Please design the piece that locks a 60 mm pivot pin in its fork on a demolition robot's arm. It fills the space between the pin's tail and the fork's bore.

Take the pin's end face as datum. The tail is a cone 24 mm long, 57.6 mm in diameter at its root and 51.6 mm at the end. The fork boss, of S355 steel, is bored 60 mm with a 1 mm chamfer at each end, and is 25.4 mm long. Its outer face is level with the datum at five joints and 6 mm further in at the sixth. A cap 69.85 mm across, pulled by an M12 bolt in the pin, pushes on your piece from outside and must never bottom on the pin.

One side of the fork carries up to 166 kN, which passes through this piece and reverses. It has to take up bore tolerance and come out again for repairs. Yearly need: 720.

A solid ring could not take up the bore's tolerance, so this is a taper sleeve with one slit, 3.2 mm wide, along its whole length. Driven up the cone, it spreads until pin, sleeve and boss are tight.

It is turned from 42CrMo4. The outside is 60 mm and the length 24 mm, with the inside matching the pin's taper of 1 in 8 on the radius. The wall grows from about 1.5 mm at the inner end to 4.5 mm under the cap. A 0.5 mm chamfer leads it into the bore.

In place it stands 2 mm beyond the pin's end. The cap therefore bears on the sleeve alone, and those 2 mm can still take up 2 × 2 / 8 = 0.5 mm on diameter. At the sixth joint only 16 mm lies in the boss, and the chamfers of boss and sleeve leave 14.5 mm of that in touch. The pressure there is 166,000 / (60 × 14.5) = 191 MPa. The boss is the softer of the two, and its S355 yields at 315 MPa or more in this size, so it holds.

CAD program (CadQuery, mm):

```python
"""Heavy pin sleeve, as it sits in the bore. z = 0 is its thin inner end, and z runs out to the cap; the pin's end face lies at z = 22."""

import cadquery as cq

CONE_STEP, CONE_SLOPE, SLEEVE_DRAW, SLEEVE_SLIT = 1.2, 1 / 8, 2, 3.175

pin, length = 60, 24
big = pin / 2
r = big - CONE_STEP - SLEEVE_DRAW * CONE_SLOPE
piece = (
    cq.Workplane("XZ")
    .polyline([(r, 0), (big - 0.5, 0), (big, 0.5), (big, length), (r - length * CONE_SLOPE, length)])
    .close()
    .revolve(360, (0, 0), (0, 1))
)
slit = cq.Workplane("XY").box(pin, SLEEVE_SLIT, length, centered=(False, True, False))

result = piece.cut(slit)
```
